The bare end of a steel latch strip needs a comfortable face for the thumb, which pushes it inwards (+x) with about 6 N. The strip's tang is 0.8 mm thick (x 0–0.8), 8 mm high about z 20.5, and runs from y 308 to its tip at y 321.9, with a window 4.4 mm high at y 317–319.6; before y 308 the strip is 12 mm high. The cap must also keep the latch shut while a mains plug is in place: the plug's side is at x 12.6 or nearer, and the latch opens after 6 mm of travel. It is pushed on along y without tools, must not pull off, and sits next to mains parts; 50,000 a year.

Depth does the safety work. The cap reaches from x -1.6 to x 10, so a plug leaves it 2.6 mm to move, where the latch needs 6.

It is a hollow box, 14 x 12 mm, with 1.4 mm side walls and one rib across the middle. The tang passes through a slot in the end wall and the rib, which guide it at two places. A tongue 4 mm wide and 7 mm long is cut free in the outer wall by a 1 mm slit; its 0.55 mm barb rides over the tang's tip and drops into the window. The barb's steep side then holds against the window's end, and the tongue lies unstrained.

Four small ribs, 3 mm apart, give the thumb a grip. The box is open towards the plug and drafted 0.6°, so it moulds in two halves, with one slide for the tang's slot. PC-ABS V0 is flame-retardant and tough enough for the snap.

The part in CadQuery (millimetres):

```python
"""Thumb cap."""

import cadquery as cq

THIN = 0.8
LATCH_Z = 20.5
CAP_X, CAP_Y, CAP_H, CAP_WALL, CAP_RIB = (-1.6, 10), (309.5, 323.5), 12, 1.4, 316.6
TANG_W = 8
TANG_SLOT = (0, THIN + 0.1), (CAP_Y[0] - 1, CAP_RIB + 1), (LATCH_Z - TANG_W / 2 - 0.1, LATCH_Z + TANG_W / 2 + 0.1)
SNAP_Y, SNAP_W, SNAP_BARB, SLIT = (312.5, 319.5), 4, 0.55, 1  # a tongue of the cap's wall, whose barb snaps into a window of the tang


def block(xs, ys, zs):
    return cq.Workplane("XY", origin=(xs[0], ys[0], zs[0])).box(
        xs[1] - xs[0], ys[1] - ys[0], zs[1] - zs[0], centered=False
    )


def about_latch(upper):
    """An outline in y and z, mirrored about the tang's middle height, from its upper half."""
    return [(y, LATCH_Z + z) for y, z in upper] + [(y, LATCH_Z - z) for y, z in upper[::-1]]


def make_thumb_cap():
    (x0, x1), (y0, y1) = CAP_X, CAP_Y
    cap = (
        cq.Workplane("YZ", origin=(x1, (y0 + y1) / 2, LATCH_Z))
        .placeSketch(cq.Sketch().rect(y1 - y0, CAP_H).vertices().fillet(1))
        .extrude(x0 - x1, taper=0.6)
        .faces("<X")
        .edges()
        .fillet(0.6)
    )
    rods = (
        cq.Workplane("XY", origin=(x0, y0 + 2.5, LATCH_Z - 4.5))
        .pushPoints([(0, 3 * i) for i in range(4)])
        .circle(0.8 / 2)
        .extrude(9)
    )
    cap = cap.union(rods)

    for ya, yb in ((y0 + CAP_WALL, CAP_RIB - 0.55), (CAP_RIB + 0.55, y1 - CAP_WALL)):
        pocket = (
            cq.Workplane("YZ", origin=(x1, (ya + yb) / 2, LATCH_Z))
            .rect(yb - ya, CAP_H - 2 * CAP_WALL)
            .extrude(-x1, taper=0.6)
        )
        cap = cap.cut(pocket)
    cap = cap.cut(block(*TANG_SLOT))

    (root, tip), half = SNAP_Y, SNAP_W / 2
    slit = (
        cq.Workplane("YZ")
        .workplane(offset=x0 - 1)
        .polyline(about_latch([(tip, half), (root, half), (root, half + SLIT), (tip + SLIT, half + SLIT)]))
        .close()
        .extrude(1 - x0)
    )
    barb = (
        cq.Workplane("XY")
        .workplane(offset=LATCH_Z - half + 0.2)
        .polyline([(0, tip - 1.8), (SNAP_BARB, tip - 0.3), (SNAP_BARB, tip), (0, tip)])
        .close()
        .extrude(SNAP_W - 0.4)
    )
    return cap.cut(slit).union(barb)


result = make_thumb_cap()
```
